This pulley drives the hollow input shaft of a robot's forearm reducer while cables pass through its middle. The shaft's end is 52 mm outside and 36 mm inside, with six M4 threads, 8.5 mm deep, on a 44 mm circle. From that end face, the belt's mid-plane lies 6.5 mm out, and other parts begin at 17 mm. A fixed-length cable sleeve of 34 mm outside diameter passes through the bore.

The belt is an HTD 5M, 9 mm wide, driven by a 20-tooth pulley; the reduction must be 1.8 to 1. The belt is slid on from the free end after the pulley is mounted. Peak torque is 6.8 N m and speed 3,000 rpm, in a dry closed housing. The yearly quantity is 1,000.

A reduction of 1.8 from 20 teeth needs 36 teeth, and so an outside diameter of 56.2 mm. Stock pulleys of that size have a solid hub, but here the bore must stay at 36 mm for the cable sleeve, which leaves 1 mm a side.

The ring is thin, and the screws decide it. M4 button heads, 7.6 mm across on the 44 mm circle, just fit between the bore and the bottoms of the tooth grooves. A 2 mm deep recess of 52 mm centres the pulley on the shaft's outside.

It is turned from 6061 bar, which keeps the rotating mass low, then grooved and drilled in one set-up. The grooves are open at the free end so that the belt slides on. At the other end they stop at a plain rim, and the belt's teeth butt against it. The 11 mm toothed length takes the 9 mm belt, and the screw heads end at about 15 mm.

The part in CadQuery (millimetres):

```python
"""Hollow pulley."""

import math
import cadquery as cq

LEAD_IN = 0.5
CLEARANCE = {3: 3.4, 4: 4.5, 5: 5.5, 6: 6.6, 8: 9, 10: 11, 12: 13.5}

BELT_PITCH = 5
BELT_LAND = 0.57
GROOVE_WIDTH, GROOVE_DEPTH = 3.2, 2.16
HOLLOW_PULLEY_TEETH = 36
INPUT_4_D = 52
INPUT_4_BORE = 36
HOLLOW_PULLEY_OD = round(HOLLOW_PULLEY_TEETH * BELT_PITCH / math.pi - 2 * BELT_LAND, 1)
HOLLOW_PULLEY_WIDTH = 12.5


def pitch_radius(teeth):
    return teeth * BELT_PITCH / (2 * math.pi)


def belt_grooves(teeth, z):
    return (
        cq.Workplane("XY", origin=(0, 0, z))
        .polarArray(pitch_radius(teeth) - BELT_LAND, 180 / teeth, 360, teeth)
        .slot2D(2 * GROOVE_DEPTH, GROOVE_WIDTH)
        .extrude(HOLLOW_PULLEY_WIDTH)
    )


outer_r = HOLLOW_PULLEY_OD / 2
flange_r = (HOLLOW_PULLEY_OD + 1) / 2
seat_r = INPUT_4_D / 2
bore_r = INPUT_4_BORE / 2

half_section = [
    (flange_r - LEAD_IN, -2),
    (flange_r, -2 + LEAD_IN),
    (flange_r, 1.5),
    (outer_r, 1.5),
    (outer_r, HOLLOW_PULLEY_WIDTH - LEAD_IN),
    (outer_r - LEAD_IN, HOLLOW_PULLEY_WIDTH),
    (bore_r + LEAD_IN, HOLLOW_PULLEY_WIDTH),
    (bore_r, HOLLOW_PULLEY_WIDTH - LEAD_IN),
    (bore_r, LEAD_IN),
    (bore_r + LEAD_IN, 0),
    (seat_r, 0),
    (seat_r, -2 + LEAD_IN),
    (seat_r + LEAD_IN, -2),
]

screw_holes = (
    cq.Workplane("XY")
    .polarArray(44 / 2, 0, 360, 6)
    .circle(CLEARANCE[4] / 2)
    .extrude(HOLLOW_PULLEY_WIDTH)
)

result = (
    cq.Workplane("XZ")
    .polyline(half_section)
    .close()
    .revolve(360, (0, 0, 0), (0, 1, 0))
    .cut(screw_holes)
    .cut(belt_grooves(HOLLOW_PULLEY_TEETH, 1.5))
)
```
